- Carries the motor in the nose of an electric aircraft; bonded into plastic shells that must not get hot.
- Datum: the thrust line, with the motor's mounting face at y 53.
- The nose's inside is nearly round there, centred 0.5 mm above the thrust line. Its radius shrinks forward, from about 22.7 mm at y 53 to 21.9 mm at y 50.
- Behind the rim lies a supporting ledge with a 38 mm opening on the thrust line.
- Motor: behind the wall, four M3 screws on a 25 mm circle, put in from the front; 6 mm shaft through the middle. Between the screws its mount has four air slots, 7 mm wide, from 11 mm off the axis out to its rim at 17 mm.
- Loads: 45 N of thrust forward, 1.1 N m of torque.
- Cooling air must pass to the motor.
- 150 a year.

The wall must hold thrust and keep the motor's heat out of the glue line. Phenolic laminate conducts poorly and doesn't soften at motor temperature as the plastic shells would.

It is a disc milled from 3 mm sheet, with its rim turned to the taper. In sheet the plies lie flat in the disc; parted from bar they would run through its thickness, and it could split between the holes. The rim tapers from 22.3 mm radius at the motor's face to 21.45 mm in front, following the nose. Thrust pulls forward, so it presses the disc into the narrowing shell and doesn't peel it out.

The disc's centre lies 0.5 mm above the thrust line, so all holes are drilled 0.5 mm below its centre. Four 3.4 mm holes take the screws; 1.1 N m at 12.5 mm radius loads each with 22 N. A 10 mm hole clears the shaft. Four 7 mm air holes sit between the screws on a 29 mm circle, over the motor's slots. They stay inside the ledge's opening and leave at least 5 mm of laminate to their neighbours.

The model, in OpenSCAD:

```openscad
// Firewall. Laminate, which keeps the motor's heat out of the bond. Its rim
// follows the nose's taper, and its four air holes open into the slots of the
// motor's mount. z runs forward from the motor's face, y up; the origin is the
// disc's centre, 0.5 above the thrust line.

$fn = 96;

FIREWALL_T = 3;
FIREWALL_R = [21.45, 22.3];
FIREWALL_Z = 0.5;
MOTOR_PCD = 25;
MOTOR_VENT_D = 7;
MOTOR_VENT_PCD = 29;
eps = 0.01;

module peg(d, length) {
    translate([0, 0, -eps])
        cylinder(d = d, h = length + 2 * eps);
}

module circle_of(pcd, count, start = 0) {
    for (k = [0 : count - 1])
        rotate([0, 0, start + 360 * k / count])
            translate([pcd / 2, 0, 0])
                children();
}

module motor_holes() {
    translate([0, -FIREWALL_Z, 0]) {
        peg(10, FIREWALL_T);
        circle_of(MOTOR_PCD, 4) peg(3.4, FIREWALL_T);
        circle_of(MOTOR_VENT_PCD, 4, 45) peg(MOTOR_VENT_D, FIREWALL_T);
    }
}

module firewall() {
    difference() {
        cylinder(r1 = FIREWALL_R[1], r2 = FIREWALL_R[0], h = FIREWALL_T);
        motor_holes();
    }
}

firewall();
```
